A robotic mower feels grass by the capacitance of probes under its floor, and this is the conducting core of one; 24,000 are needed a year. In mm from the floor's underside, a plastic sleeve is moulded round it down to 26 below, and above, it passes a 5.3 hole in a boss 7 thick, then an M5 washer and lock nut that end at 14.2, and offers a push-on M5 terminal at least 5 of length from 14.5 up. An O-ring, 8 inside, lies in the floor round the hole, and if the mower drives the probe against a stone, 60 N push sideways on its tip in wet, fertilised grass.

Wet grass and fertiliser call for stainless steel, here 304. At 24,000 a year the shape suits cold heading from wire, with the thread rolled, which wastes almost nothing and hardens the steel.

Below the floor a 6 mm rod runs 24 mm down, so the sleeve can close over its end. A rolled knurl between 4 and 12 mm below the floor keeps the sleeve from turning or pulling off. A smooth rod would not hold the sleeve, as the plastic doesn't bond to steel. The knurl is a straight one of about 1.2 mm pitch: 16 grooves 0.25 mm deep, and between them the ridges that rolling raises, as high again. The ends of grooves and ridges stop the sleeve from sliding down: they offer 32 x 0.098 = 3.1 mm², which at 40 MPa in the plastic holds some 125 N.

The collar, 8 mm across and 1.5 mm thick, seats on the floor just inside the O-ring. The nut clamps metal against the floor and not the sleeve. The M5 stud rises 20 mm, which leaves 5.5 mm for the terminal.

With 60 N at the tip, the thread's root of about 4 mm would see some 260 MPa if the collar gave no support. Cold-worked 304 holds about 450 MPa.

CAD program (CadQuery, mm):

```python
"""Probe electrode."""

import cadquery as cq

ELECTRODE_D = 6
ELECTRODE_L = 24
ELECTRODE_THREAD = 5
ELECTRODE_STUD = 20
ELECTRODE_RUN_OUT = 1.5
ELECTRODE_COLLAR = (8, 1.5)
ELECTRODE_KNURL = (-12, -4)  # it holds the sleeve
KNURL_RIDGES, KNURL_R = 16, 0.25  # as many grooves lie between the ridges


def turned(*points):
    """A round body about z, from its half section."""
    return cq.Workplane("XZ").polyline(points).close().revolve(360, (0, 0), (0, 1))


def knurl(start):
    """A ring of rods along the knurl, the first at the start angle."""
    return (
        cq.Workplane("XY", origin=(0, 0, low))
        .polarArray(r, start, 360, KNURL_RIDGES)
        .circle(KNURL_R)
        .extrude(high - low)
    )


r, stud, (d, t), (low, high) = ELECTRODE_D / 2, ELECTRODE_THREAD / 2, ELECTRODE_COLLAR, ELECTRODE_KNURL

electrode = turned(
    (0, -ELECTRODE_L),
    (r, -ELECTRODE_L),
    (r, -t),
    (d / 2, -t),
    (d / 2, 0),
    (stud - 0.25, 0),
    (stud - 0.25, ELECTRODE_RUN_OUT),
    (stud, ELECTRODE_RUN_OUT),
    (stud, ELECTRODE_STUD),
    (0, ELECTRODE_STUD),
)
# rolling raises the ridges from the grooves' metal
electrode = electrode.union(knurl(0)).cut(knurl(180 / KNURL_RIDGES))

result = electrode
```
